This contact stands at one end of an 18650 cell in a battery box. Two go into each product, 10,000 a year. Heights are from the cell's axis, depths from the wall behind the contact.
- The ABS slot is open at the top, 15.1 mm wide and 0.5 mm deep at its foot; draft widens it to 15.2 mm at 4 mm below the axis. Its ledges lie 8.1 mm below the axis.
- The slot's front ribs end 1.65 mm from the wall and leave 11.9 mm open between them.
- One copy meets the cell's plus button, 6.6 mm across and 1.2 mm high. A cell put in backwards shows a flat end 18.6 mm across, which must not touch the contact.
- The other copy carries a soldered coil spring, 8 mm outside, of 0.7 mm wire.
- A lead is soldered on above the wall, whose top is 5.3 mm up. The lid is 9.9 mm up.
- It carries up to 3.4 A and 3 to 13 N, and must stay in without glue.

A flat plate with one raised pip does both jobs, so one stamping tool serves both ends of the circuit. Nickel-plated DC01 steel, 0.4 mm thick, is cheap, takes solder and slides into the 0.5 mm slot.

The pip's height guards against reversed cells. It stands 0.7 mm proud, so its face is 1.1 mm from the wall and 0.55 mm behind the ribs' fronts. A 1.2 mm button reaches it; a flat end stops on the ribs. The pip is 5 mm across at the top and 6.4 at its foot, which centres the spring's 6.6 mm bore.

The plate is 14.8 mm wide, with a barb on each edge that stands out 0.3 mm and brings it to 15.4 mm. The slot is 15.2 mm wide there, so each bites 0.1 mm into the slot's side. Barbs of 0.25 mm would bite only 0.05 mm, which the scatter of moulding and stamping can use up. The lower corners are bevelled to find the slot. A 4 mm tag with a 1.3 mm hole rises over the wall for the lead and stays 0.4 mm under the lid.

The part in build123d (millimetres):

```python
"""Cell contact. At one end of each cell; a lead is soldered into its tag"""

from build123d import *

BOX_WALL = 1.4
LID_EDGE = 12
CELL_D = 18.6
CELL_Y = 9.7
CELL_Z = BOX_WALL + CELL_D / 2
SLOT_PLAY = 0.1
CONTACT_T, CONTACT_W, CONTACT_H, CONTACT_TAG, CONTACT_HOLE = 0.4, 15, 14.8, (4, 2.8), 1.3
CONTACT_FOOT = BOX_WALL + 1.2  # each contact stands on two ledges, clear of the floor's radius
TAG_HOLE_Y = CONTACT_FOOT + CONTACT_H + CONTACT_TAG[1] / 2 - CELL_Z
BARB_AT, BARB_OUT, BARB_L = 4, 0.3, 1.5  # on both edges; they bite 0.1 into the slot's sides, which draft has opened to 15.2 there
PIP_D, PIP_H = 5, 0.7  # meets a cell's button, or centres a spring; it lies 0.5 behind the shoulders, out of reach of a cell's flat end
UP = (Align.CENTER, Align.CENTER, Align.MIN)


def contact_edge(side, middle=0):
    """One edge of a contact plate from its foot up past the barb; the pip lies at (middle, 0)."""
    foot, half = CONTACT_FOOT - CELL_Z, CONTACT_W / 2 - SLOT_PLAY
    steps = [(half - 0.6, 0), (half, 1), (half, BARB_AT - BARB_L), (half + BARB_OUT, BARB_AT - 0.5), (half + BARB_OUT, BARB_AT), (half, BARB_AT + 0.2)]
    return [(middle + side * x, foot + y) for x, y in steps]


def contact_outline(linked):
    """The corners of a single plate with its solder tag, or of two plates that a bridge joins above the slots' ribs."""
    half, top = CONTACT_W / 2 - SLOT_PLAY, CONTACT_FOOT + CONTACT_H - CELL_Z
    if linked:
        right = [(CELL_Y - half, LID_EDGE + 0.5 - CELL_Z), *contact_edge(-1, CELL_Y)[::-1], *contact_edge(1, CELL_Y), (CELL_Y + half, top)]
    else:
        right = [*contact_edge(1), (half, top), (CONTACT_TAG[0] / 2, top), (CONTACT_TAG[0] / 2, top + CONTACT_TAG[1])]
    return [*right, *[(-x, y) for x, y in right[::-1]]]


def contact_plate(linked):
    """Its back lies on z = 0, and y is up."""
    with BuildPart() as plate:
        with BuildSketch():
            Polygon(*contact_outline(linked), align=None)
        extrude(amount=CONTACT_T)
        with GridLocations(2 * CELL_Y, 0, 1 + linked, 1):
            with Locations((0, 0, CONTACT_T)):
                Cone(PIP_D / 2 + PIP_H, PIP_D / 2, PIP_H, align=UP)
            Cone(PIP_D / 2 + PIP_H, PIP_D / 2, PIP_H, align=UP, mode=Mode.SUBTRACT)
    return plate.part


with BuildPart() as contact:
    add(contact_plate(False))
    with Locations((0, TAG_HOLE_Y)):
        Hole(CONTACT_HOLE / 2)

result = contact.part
```
